- Top of the sensor housing on a driverless truck, and seat of its navigation lidar.
- Datum: middle of the housing's rear lower edge; y runs back from the nose, so the nose is at y = -200.
- Walls in plan: 400 mm wide at the rear, sides straight to y = -60, then slanting in to a nose 166 mm wide.
- Finished height over the roof: 175 mm across the middle 166 mm, falling to 117 at the sides.
- Once the housing is closed, its inside is reached only through a hand hole of 140 x 84 mm at the rear.
- Lidar: 0.45 kg, foot 74 mm square, four M5 screws 60 mm apart each way round (0, -75). Its cable leaves downwards from the middle, with a plug 15 mm across.
- The lidar needs a flat, firm seat.
- 20 a year.

The roof has a flat middle and two falling sides, so one sheet with two bends makes it, with no seam for water to find. I use 3.04 mm S235, laser-cut and bent to an inside radius equal to its thickness. Each side falls by 26°.

The flat strip is 166 mm wide and takes the 74 mm foot well clear of the bends. The folds on either side stiffen it, so the lidar needs no extra plate.

Loose nuts would be hard to hold through the hand hole, so four 6.4 mm holes take pressed-in M5 clinch nuts before welding. They sit 30 mm either way from the lidar's centre. A 22 mm hole between them passes the 15 mm plug.

The front corners of the sloping sides are cut off along the slanting walls, so the roof ends where they do. Its outer edges are broken by 0.3 mm. So is the 22 mm hole, on both faces, before the roof is welded on: left as cut, it would be sharp enough to nick the lidar's cable. The four small holes stay as cut, which is right for the clinch nuts.

The model, in FreeCAD:

```python
"""Head roof."""

import math

import FreeCAD as App
import Part
from FreeCAD import Vector

GAUGE = 3.04
CLINCH_HOLE = {4: 5.4, 5: 6.4, 6: 8.7}
GROMMET_D = 22
EDGE_BREAK = 0.3  # on the cut edges that a hand or a bare cable meets
SIDES = (-1, 1)


def corners(u, v, centre=(0, 0)):
    return [(centre[0] + i * u, centre[1] + j * v) for j in SIDES for i in SIDES]


def around(centre, points):
    return [(centre[0] + u, centre[1] + v) for u, v in points]


HEAD_HALF = 200
HEAD_D = 200
HEAD_H = 175
NOSE_HALF = 83
WING_H = 117
WING_D = 60
LIDAR_Y = -75
LIDAR_BOLTS = corners(30, 30)


def break_edges(part, t, size, vent_r=0):
    """Chamfers the outline and the openings on both faces of a sheet of thickness t, but of the round holes only those of radius vent_r; size 0 leaves all as cut."""
    if not size:
        return part

    def across(edge):
        return abs(edge.Length - t) < 0.001

    walls = [face for face in part.Faces if any(across(edge) for edge in face.Edges)]
    edges = [
        edge
        for wall in walls
        for edge in wall.Edges
        if not across(edge) and (len(edge.Vertexes) > 1 or abs(edge.Curve.Radius - vent_r) < 0.001)
    ]
    return part.makeChamfer(size, edges)


fall = Vector(HEAD_HALF - NOSE_HALF, 0, WING_H - HEAD_H)
slope = math.atan2(-fall.z, fall.x)

# The section of the bent sheet, with sharp bends
inner_half = NOSE_HALF - GAUGE * math.tan(slope / 2)
end_half = HEAD_HALF - GAUGE * math.sin(slope)
end_h = WING_H - GAUGE * math.cos(slope)
section = [
    (HEAD_HALF, WING_H),
    (NOSE_HALF, HEAD_H),
    (-NOSE_HALF, HEAD_H),
    (-HEAD_HALF, WING_H),
    (-end_half, end_h),
    (-inner_half, HEAD_H - GAUGE),
    (inner_half, HEAD_H - GAUGE),
    (end_half, end_h),
]
points = [Vector(x, -HEAD_D, z) for x, z in section]
part = Part.Face(Part.makePolygon(points + points[:1])).extrude(Vector(0, HEAD_D, 0))

# Bends: inside radius GAUGE, outside radius 2 * GAUGE
for z, radius in ((HEAD_H, 2 * GAUGE), (HEAD_H - GAUGE, GAUGE)):
    bends = [
        e
        for e in part.Edges
        if abs(e.Length - HEAD_D) < 0.001
        and abs(e.CenterOfMass.y + HEAD_D / 2) < 0.001
        and abs(e.CenterOfMass.z - z) < 0.001
    ]
    part = part.makeFillet(radius, bends)

# The wings taper towards the back, cut square to the sheet
cutters = []
for side in SIDES:
    along = Vector(side * fall.x, 0, fall.z).normalize()
    normal = along.cross(Vector(0, 1, 0))
    start = Vector(side * NOSE_HALF, 0, HEAD_H) - normal * 6
    taper = [
        (2, -HEAD_D),
        (fall.Length, -WING_D),
        (fall.Length + 5, -WING_D),
        (fall.Length + 5, -HEAD_D),
    ]
    points = [start + along * u + Vector(0, v, 0) for u, v in taper]
    cutters.append(Part.Face(Part.makePolygon(points + points[:1])).extrude(normal * 12))

for x, y in around((0, LIDAR_Y), LIDAR_BOLTS):
    cutters.append(Part.makeCylinder(CLINCH_HOLE[5] / 2, GAUGE + 2, Vector(x, y, HEAD_H - GAUGE - 1)))
cutters.append(Part.makeCylinder(GROMMET_D / 2, GAUGE + 2, Vector(0, LIDAR_Y, HEAD_H - GAUGE - 1)))

part = part.cut(cutters).removeSplitter()
part = break_edges(part, GAUGE, EDGE_BREAK, GROMMET_D / 2)  # the cable's hole too; the clinch nuts' holes stay as cut

result = part
Part.show(result)
```
